A gripper's jaw slides on two rows of 4 mm balls, which would roll out at its ends. Something must stop them at each end of each jaw. The datum is an M2.5 tapped hole midway across the jaw's end face, near its lower edge.

- Ball centres are 6.4 mm to either side of the hole and 1.5 mm above it.
- The jaw's end face is 12 mm wide. It starts 2.5 mm below the hole and goes up 10.5 mm.
- The jaw runs in a slot 13.6 mm wide, whose floor is 2.8 mm below the hole.
- Two jaws face each other 8 mm apart when shut, each with its part and screw head in that gap.
- Balls only nudge it. It gets wet with coolant.
- It comes off when balls are replaced.
- 600 a year.

The load is next to nothing, so a flat plate is enough. I laser-cut it from 0.76 mm sheet in 304, which stands the coolant and needs no coating or bending. Two plates with their low-headed screws fit easily in the 8 mm between the jaws.

Width is the size that matters. The plate must reach past the ball centres, or a ball could slip round its edge, yet it has to run inside the slot. At 13.2 mm it reaches 6.6 mm each way, 0.2 mm past the centres and 0.2 mm short of the slot's sides.

It is 7 mm high. The lower edge is level with the jaw's underside, 0.3 mm over the slot's floor, and the upper edge stands 1 mm above the balls. Corners are rounded to 1 mm. A single 2.9 mm hole takes the M2.5 screw, so one screw frees both rows. The hole also lets the plate shift 0.2 mm each way, which is all its room at the slot's sides and all its reach past the ball centres. So hold the plate while the screw is tightened, with 0.6 mm standing out on each side of the jaw and the lower edge level with the jaw's underside.

CAD program (build123d, mm):

```python
"""Ball keeper. Its origin is on the screw; it reaches past the middle of both ball rows."""

from build123d import *

CLEAR = {2.5: 2.9, 3: 3.4, 4: 4.5, 5: 5.5, 6: 6.6, 8: 9, 10: 11}
SLIDE_LOW = 140
KEEPER_T = 0.76
KEEPER_W = 13.2
KEEPER_H = 7
KEEPER_SCREW_Z = 142.5

with BuildPart() as keeper:
    with BuildSketch():
        with Locations((0, SLIDE_LOW - KEEPER_SCREW_Z)):
            RectangleRounded(KEEPER_W, KEEPER_H, 1, align=(Align.CENTER, Align.MIN))
        Circle(CLEAR[2.5] / 2, mode=Mode.SUBTRACT)
    extrude(amount=KEEPER_T)

result = keeper.part
```
